This is the outermost board of a cargo vehicle's deck. It lies on three steel arms at y = -580, 0 and 580 mm, and its top must be 20 mm above them. Measured from its centreline, the arms have slots for M6 bolts at x = ±62 mm, which allow 4 mm either way across the vehicle. The next board's edge is at x = -96.5. A welded frame surrounds the rest: its inner faces are at x = 98.5 and y = ±662, and tubes at 35 degrees to the end tubes cut off both outer corners, so the board must stay behind a line from (10.8, ±662) to (98.5, ±600.6). At the frame's side a horn of each arm, from x = 86.5 outward, rises 12 mm above the arm's top, under the board's edge. A boot or box may press with 1 kN between two arms. It is wet and muddy, and boxes and stretchers slide lengthwise. Demand is 300 a year.

A long board of constant section, light and stiff within 20 mm, is a natural extrusion. In 6063-T6, a 2 mm skin stands on three legs, the outer two with feet. Halfway along a 580 mm span, 1 kN gives 145 N m; with a section modulus of about 1,800 mm³ that is 80 MPa.

Six ribs, 1.5 mm high, run lengthwise: they give grip across the board and let a stretcher slide along it.

The board is 189 x 1,316 mm, so 4 mm stays free to the frame at the side and ends. A welded frame is never exact, so the feet have slots 14.6 x 6.6 mm along the board. They cross those of the arms, and each bolt finds its place 4 mm either way. Slots of 22 x 14 mm in the skin above let the bolt and key through.

After sawing, a router cuts the slots and both outer corners, and chamfers the cut edges.

CAD program (FreeCAD, mm):

```python
"""Wing plank. Its slots cross those of the outriggers, so each bolt finds its place within 4 either way; it lies 4 clear of the frame."""

import math
import FreeCAD as App
import Part
from FreeCAD import Vector

SIDES = (1, -1)  # left, right
ENDS = (-1, 1)  # front, rear
PLATE = 3
EDGE_BREAK = 0.4  # on the cut edges of plates and planks that a hand meets; small pieces are tumbled
HULL_TOP = 547
RIM_Z = HULL_TOP + PLATE
DECK_Z = 575
RETURN_ANGLE = 35
NUT_SPACER = 4
HATCH_Y = 658
HATCH_T = 1
HATCH_Z = RIM_Z + NUT_SPACER
PLANK_Z = HATCH_Z + HATCH_T
PLANK_W = 189
PLANK_H = DECK_Z - PLANK_Z
PLANK_WALL = 2
RIBS, RIB_PITCH, RIB_W, RIB_H = 6, 32, 7, 1.5
RIB_NOSE = RIB_H + EDGE_BREAK  # the chamfer of a cut edge runs on up through the ribs
LEG_X = 74
FOOT_X = 52
PLANK_SCREW_X = 62
WING_CORNER_Y = 598
OUTRIGGER_YS = (-580, 0, 580)
SLOT_TRAVEL, ACCESS_SLOT_W = 8, 14  # the outriggers' slots run across the vehicle and the wing planks' along it
M6_HOLE = 6.6
UP = Vector(0, 0, 1)


def tan(degrees):
    return math.tan(math.radians(degrees))


def sin(degrees):
    return math.sin(math.radians(degrees))


def cos(degrees):
    return math.cos(math.radians(degrees))


def outline(corners):
    """A face through corners (x, y, z)."""
    points = [Vector(*corner) for corner in corners]
    return Part.Face(Part.makePolygon(points + points[:1]))


def extrude_both(face, reach):
    """Extrude a face by this vector and as far the other way."""
    return face.translated(reach * -1).extrude(reach * 2)


def slot(size, place, z):
    """A round-ended slot (long, wide) that lies along y."""
    long, wide = size
    x, y = place
    r = wide / 2
    h = long / 2 - r
    a, b = Vector(x + r, y - h, z), Vector(x + r, y + h, z)
    c, d = Vector(x - r, y + h, z), Vector(x - r, y - h, z)
    return Part.Face(Part.Wire([
        Part.LineSegment(a, b).toShape(),
        Part.Arc(b, Vector(x, y + h + r, z), c).toShape(),
        Part.LineSegment(c, d).toShape(),
        Part.Arc(d, Vector(x, y - h - r, z), a).toShape(),
    ]))


WING_SLOT = (M6_HOLE + SLOT_TRAVEL, M6_HOLE)


def plank_section():
    """Corners (x, z) of the extruded plank: a ribbed skin on a middle leg and two legs with feet."""
    t, top, edge = PLANK_WALL, PLANK_H - RIB_H, PLANK_W / 2
    under = top - t
    half = [(t / 2, 0), (t / 2, under), (LEG_X - t, under), (LEG_X - t, t), (FOOT_X, t), (FOOT_X, 0), (LEG_X, 0), (LEG_X, under)]
    half += [(edge - EDGE_BREAK, under), (edge, under + EDGE_BREAK), (edge, top - EDGE_BREAK), (edge - EDGE_BREAK, top)]
    for k in reversed(range(RIBS // 2)):
        x = (k + 0.5) * RIB_PITCH
        half += [(x + RIB_W / 2, top), (x + RIB_W / 2 - RIB_H, PLANK_H), (x - RIB_W / 2 + RIB_H, PLANK_H), (x - RIB_W / 2, top)]
    return half + [(-x, z) for x, z in reversed(half)]


WING_PLANK_HOLES = [(side * PLANK_SCREW_X, y) for side in SIDES for y in OUTRIGGER_YS]
WING_CORNER_X = PLANK_W / 2 - (HATCH_Y - WING_CORNER_Y) / tan(RETURN_ANGLE)


def rib_nose(x, y, outward):
    """What the chamfer takes along a plank's cut edge, which passes this point and faces that way."""
    inner = Vector(x, y, PLANK_H) - outward * RIB_NOSE
    face = outline([(x, y, PLANK_H - RIB_NOSE), (x, y, PLANK_H), inner])
    return extrude_both(face, outward.cross(UP) * PLANK_W)


def skin_opening(size, place):
    """What is cut from a plank's skin for a slot (long, wide), with the chamfer on top."""
    under = PLANK_H - RIB_H - PLANK_WALL
    z = PLANK_H - RIB_NOSE
    rim = slot([span + 2 * RIB_NOSE for span in size], place, z).extrude(UP * (2 * RIB_NOSE))
    rim = rim.makeChamfer(RIB_NOSE, [e for e in rim.Edges if e.CenterOfMass.z < z + 0.1])
    return rim.fuse(slot(size, place, under).extrude(UP * PLANK_WALL))


def plank_blank():
    section = outline([(x, 0, z) for x, z in plank_section()])
    plank = extrude_both(section, Vector(0, HATCH_Y, 0))
    for end in ENDS:
        plank = plank.cut(rib_nose(0, end * HATCH_Y, Vector(0, end, 0)))
    return plank


plank = plank_blank()
for end in ENDS:
    corner = outline([(WING_CORNER_X, end * HATCH_Y, 0), (PLANK_W / 2, end * WING_CORNER_Y, 0), (PLANK_W / 2, end * HATCH_Y, 0)])
    plank = plank.cut(corner.extrude(UP * PLANK_H))
    plank = plank.cut(rib_nose(WING_CORNER_X, end * HATCH_Y, Vector(sin(RETURN_ANGLE), end * cos(RETURN_ANGLE), 0)))
for place in WING_PLANK_HOLES:
    plank = plank.cut(slot(WING_SLOT, place, 0).extrude(UP * PLANK_WALL))
    plank = plank.cut(skin_opening((ACCESS_SLOT_W + SLOT_TRAVEL, ACCESS_SLOT_W), place))

result = plank.removeSplitter()
Part.show(result)
```
